A carburettor's throttle slide carries a needle that throttles the fuel near idle and leaves the jet as the slide opens. Depths are from the slide's outer end.

- Hole in the slide: 5 mm to 2.1 deep, 4.3 mm to 8.2, M4 x 0.5 from 8.3 to 17, then 3.5 mm to the far end at 36.3.
- Jet: a 2.0 mm bore on the same axis. Its mouth is at 34 mm with the throttle shut.
- The slide moves 7.5 mm away from the jet; fully open, the jet must be free.
- Adjusted from outside with a screwdriver. Two turns in from the normal setting must shut the fuel off.
- No air leak along the thread, and the setting must survive vibration.
- Methanol fuel with nitromethane.
- 5,000 a year.

Two turns of a 0.5 mm thread are 1 mm, and that fixes the taper. The tip grows from 1.7 to 2.0 mm over 6 mm. At the normal setting it is 1.95 mm thick at the jet's mouth, leaving 0.16 mm² for fuel; 1 mm further in it fills the bore. The needle is 40 mm long, so it reaches 6 mm into the jet and is clear of it after 7.5 mm of travel.

Stainless 303 resists the fuel and is stiff enough for the long shank. That shank is 3.2 mm thick and runs in the 3.5 mm hole, which keeps it from whipping. The needle is turned in one piece, with a relief behind the M4 thread.

A 1.3 mm wide groove holds a 2.5 x 1 O-ring, squeezed 15% in the 4.3 mm bore. It seals the thread and holds the setting by friction. The 4.9 mm head has a 0.7 mm slot and leaves 1.1 mm of room for screwing in.

CAD program (OpenSCAD, mm):

```openscad
// Low-speed needle.

$fn = 96;

eps = 0.01;

SLOT_W = 0.7;
SLOT_DEPTH = 1.2;
// [diameter, z]
LOW_NEEDLE = [
    [1, 40], [1.7, 39], [2, 33], [3.2, 32], [3.2, 14.6], [4, 14.2],
    [4, 6.9], [4.2, 6.6], [4.2, 1], [4.9, 1], [4.9, 0]
];
// [diameter, z, width]
LOW_GROOVE = [2.6, 4.6, 1.3];
LOW_RELIEF = [3.2, 6.9, 1.3];

// The solid of revolution inside a contour.
module turned(contour) {
    points = concat(
        [[0, contour[0][1]]],
        contour,
        [[0, contour[len(contour) - 1][1]]]
    );
    rotate_extrude()
        polygon([for (p = points) [p[0] / 2, p[1]]]);
}

module groove(d, z, width) {
    translate([0, 0, z])
        difference() {
            cylinder(r = 20, h = width);
            translate([0, 0, -eps])
                cylinder(d = d, h = width + 2 * eps);
        }
}

contour = LOW_NEEDLE;
grooves = [LOW_GROOVE, LOW_RELIEF];

difference() {
    turned(contour);
    for (g = grooves)
        groove(g[0], g[1], g[2]);
    cube([6, SLOT_W, 2 * SLOT_DEPTH], center = true);
}
```
